A parade dragon carries one large bony spike on its neck, about 2.5 m above the ground, leaning back 73° from upright. The spike is bonded into a socket in soft foam, which can be up to 120 x 75 across, and it should stand 200 to 300 out of the skin. The foam is only about 50 thick there, and the spike enters it at some 40° to the skin, so its middle line has about 75 of foam. Under the foam lies the neck's hollow, lined by a steel hoop whose ends stand 20 to each side of the middle. The neck lifts and turns all day in sun and rain, and its motor carries every gram. Make 20 a year.

Weight far out on a moving neck is the thing to save, so the spike is a shell with a 4 mm wall, open at its root. ASA stands sunlight, and printing needs no tool for 20 pieces.

It is 340 long: on its middle line about 250 show and 75 lie in the foam. The underside of a square root (its -x side) would reach 70 into the neck's hollow and meet the ends of the hoop with no gap. So the root is cut off at a slant, from 70 up the underside to the root's face 13 above the middle. That clears the hoop by about 3, saves about 27 g and takes hardly any glued area. But for the cut, the section is an oval of 112 x 68 at the root, swelling to 116 x 72 where it leaves the skin, then tapering to a blunt 6 mm tip. The long buried part gives the glue a wide area in weak foam. It prints standing on what the cut leaves of the root's face, with a printed support under the slant. The support also keeps it from tipping, and is broken off before the spike is glued. Under the tip the hollow narrows to a small end, so the printer has only a small roof to bridge, and the slender last stretch is solid.

The part in build123d (millimetres):

```python
"""Neck spike."""

import math
from bisect import bisect
from functools import cache
from itertools import accumulate
from build123d import *

def polar(radius, angle, centre=(0, 0)):
    return (centre[0] + radius * math.cos(math.radians(angle)), centre[1] + radius * math.sin(math.radians(angle)))


NECK_SPIKE = [(0, 0, 56, 34), (0, 90, 58, 36), (-2, 200, 38, 25), (-4, 300, 15, 11), (-6, 340, 3, 3)]
HORN_WALL = 4
ROOT_SLANT = [(14, -1), (-87, 100), (-87, -1)]  # x and z of the wedge that is cut off the root, along the roof of the neck's hollow


def eased(rows, step):
    """Rows at even steps, on curves that pass through the given ones and never overshoot them."""
    gaps = [math.hypot(max(math.dist(a[:2], b[:2]), math.dist(a[2:4], b[2:4])), b[4] - a[4]) for a, b in zip(rows, rows[1:])]
    rates = [[(v - u) / h for u, v in zip(a, b)] for a, b, h in zip(rows, rows[1:], gaps)]
    slopes = [rates[0], *([2 * p * q / (p + q) if p * q > 0 else 0 for p, q in zip(a, b)] for a, b in zip(rates, rates[1:])), rates[-1]]
    run, count, out = [0, *accumulate(gaps)], max(round(sum(gaps) / step), 6), []
    for i in range(count + 1):
        k = min(bisect(run, run[-1] * i / count), len(gaps)) - 1
        t, h = (run[-1] * i / count - run[k]) / gaps[k], gaps[k]
        out.append([(1 + 2 * t) * (1 - t) ** 2 * a + t * (1 - t) ** 2 * h * p + t * t * (3 - 2 * t) * b + t * t * (t - 1) * h * q
                    for a, b, p, q in zip(rows[k], rows[k + 1], slopes[k], slopes[k + 1])])
    return out


def lofted(sections, flat_back=True):
    """A loft through cross sections. Like a sculptor's scan, its free-form skin is laid in small facets."""
    facets = [sections[0], sections[-1]]
    if flat_back:
        facets.append([s[0] for s in sections] + [s[-1] for s in sections[::-1]])
    for a, b in zip(sections, sections[1:]):
        for k in range(flat_back, len(a)):
            p, q, r, s = (a[k - 1], a[k], b[k], b[k - 1]) if (a[k - 1] - b[k]).length < (a[k] - b[k - 1]).length else (a[k], b[k], b[k - 1], a[k - 1])
            flat = abs((q - p).cross(r - p).normalized().dot(s - p)) < 1e-9
            facets += [(p, q, r, s)] if flat else [(p, q, r), (p, r, s)]
    return Solid(Shell([Face(Wire.make_polygon(facet)) for facet in facets]))


def across(strand, start=None):
    """The rows of a body from those of a strand; start is its direction at the root."""
    rows = []
    for k, (x, y, depth, width) in enumerate(strand):
        ways = [(Vector(b[:2]) - Vector(a[:2])).normalized() for a, b in zip(strand[max(k - 1, 0):], strand[max(k, 1):k + 2])]
        way = Vector(start) if start and k == 0 else (ways[0] + ways[-1]).normalized()
        rows.append((x - way.Y * depth, y + way.X * depth, x + way.Y * depth, y - way.X * depth, width))
    return rows


def horn(strand, wall=0, facets=20):
    """A horn, toe or claw of oval section, which stands on its root at z = 0 and curves along x. With a wall it is hollow from the root."""
    ring = [polar(1, 360 * (k + 0.5) / facets) for k in range(facets)]
    rows = eased(across(strand, (0, 1)), 25)

    def oval(x0, z0, x1, z1, width, inset=0):
        depth = 1 - 2 * inset / math.hypot(x1 - x0, z1 - z0)
        return [Vector((x0 + x1 + (x1 - x0) * depth * u) / 2, (width - inset) * v, (z0 + z1 + (z1 - z0) * depth * u) / 2) for u, v in ring]

    with BuildPart() as part:
        add(lofted([oval(*row) for row in rows], False), clean=False)
        if wall:
            hollow = [oval(*row, wall) for row in rows if row[4] > 6 * wall]
            if len(hollow) < len(rows):  # under a tip the hollow tapers, and so has only a small roof to bridge
                last = oval(*rows[len(hollow) + 2])
                middle = sum(last, Vector()) / facets
                hollow.append([middle + (point - middle) / 5 for point in last])
            add(lofted(hollow, False), clean=False, mode=Mode.SUBTRACT)
    return part.part


@cache
def make_neck_spike():
    """Its root is cut at a slant, clear of the hoop in the neck's hollow."""
    with BuildPart() as part:
        add(horn(NECK_SPIKE, HORN_WALL), clean=False)
        with BuildSketch(Plane.XZ):
            Polygon(*ROOT_SLANT, align=None)
        extrude(amount=50, both=True, clean=False, mode=Mode.SUBTRACT)
    return part.part


result = make_neck_spike()
```
